A pin carries the force of an air piston up to a gripper jaw: 68 N, reversing with every cycle. Depths run down from the underside of the jaw's lug. The lug has a 3.5 mm reamed hole, 3.3 deep. Directly beneath lies a linking bar, 1.4 thick, with a 3.5 mm hole; pin, bar and jaw must move as one. From 1.5 down the pin passes a slot in the cylinder wall, 4.0 wide at its mouth and narrowing to 2.9 by 2.5 down, which it must not touch. The piston's cross slot, 2.55 wide, extends from 3.3 to 14.3 down, with the bore's axis at 8.8. The bore's far wall is at 14.35. The jaw is lowered with the pin in place, so the pin has to find the piston's slot blind. We make 2,000 a year.

The pin is a cantilever with 68 N at 8.8 mm. At the 2.5 mm that the piston allows, it would see 390 MPa right at the lug, where the press fit also notches it. So the head is 3.53 mm and fills lug and bar with a 0.03 press over 4.7 mm.

Below the bar, head and stem meet in a 2.2 mm radius, 1.4 long, which fits the slot's flared mouth. The highest nominal stress moves to the top of the stem, at about 270 MPa, away from any press fit.

The pin is 16 mm long and ends 12.7 below the lug, 1.65 short of the bore's far wall. A 0.5 mm chamfer leads the tip into the piston. The head's end has a slim 30 degree nose, which widens the holes without shaving them.

It is turned from 42CrMo4, hardened, then ground on head, radius and stem.

The model, in CadQuery:

```python
"""Drive pin. Hangs from z = 0, the top of its head; the underside of the jaw's lug is at z = -3.3. The head is pressed through the bar into the jaw, and runs in a long radius into the stem that enters the piston"""

import math
import cadquery as cq

CLEARANCE = 0.1  # under jaws and bars
PIN_PRESS = 0.03
LEAD = 0.3  # lead-in chamfer
CHANNEL_Z = 18.2
POCKET_Z = 14.2  # floor under the linking bar
PIN_D, PIN_L, PIN_HEAD_D, PIN_GRIP = 2.5, 16, 3.5, 3.3  # drive pins and their depth in the jaws' lugs
PIN_BLEND, PIN_LEAD = 1.4, 0.5  # length of the radius between head and stem, and the tip's chamfer
PIN_NOSE_ANGLE = 30  # the head's lead-in, which widens bar and lug without shaving them
JAW_Z = CHANNEL_Z + CLEARANCE
LUG_H = 2.6
BAR_Z = POCKET_Z + CLEARANCE
BAR_EYE_T = JAW_Z - LUG_H - BAR_Z
PIN_HEAD_L = PIN_GRIP + BAR_EYE_T

head, stem, blend_end = (PIN_HEAD_D + PIN_PRESS) / 2, PIN_D / 2, -PIN_HEAD_L - PIN_BLEND
nose = head - LEAD * math.tan(math.radians(PIN_NOSE_ANGLE))
pin = (
    cq.Workplane("XZ")
    .moveTo(0, 0)
    .lineTo(0, -PIN_L)
    .lineTo(stem - PIN_LEAD, -PIN_L)
    .lineTo(stem, PIN_LEAD - PIN_L)
    .lineTo(stem, blend_end)
    .tangentArcPoint((head, -PIN_HEAD_L), relative=False)
    .lineTo(head, -LEAD)
    .lineTo(nose, 0)
    .close()
    .revolve(360, (0, 0, 0), (0, 1, 0))
)

result = pin
```
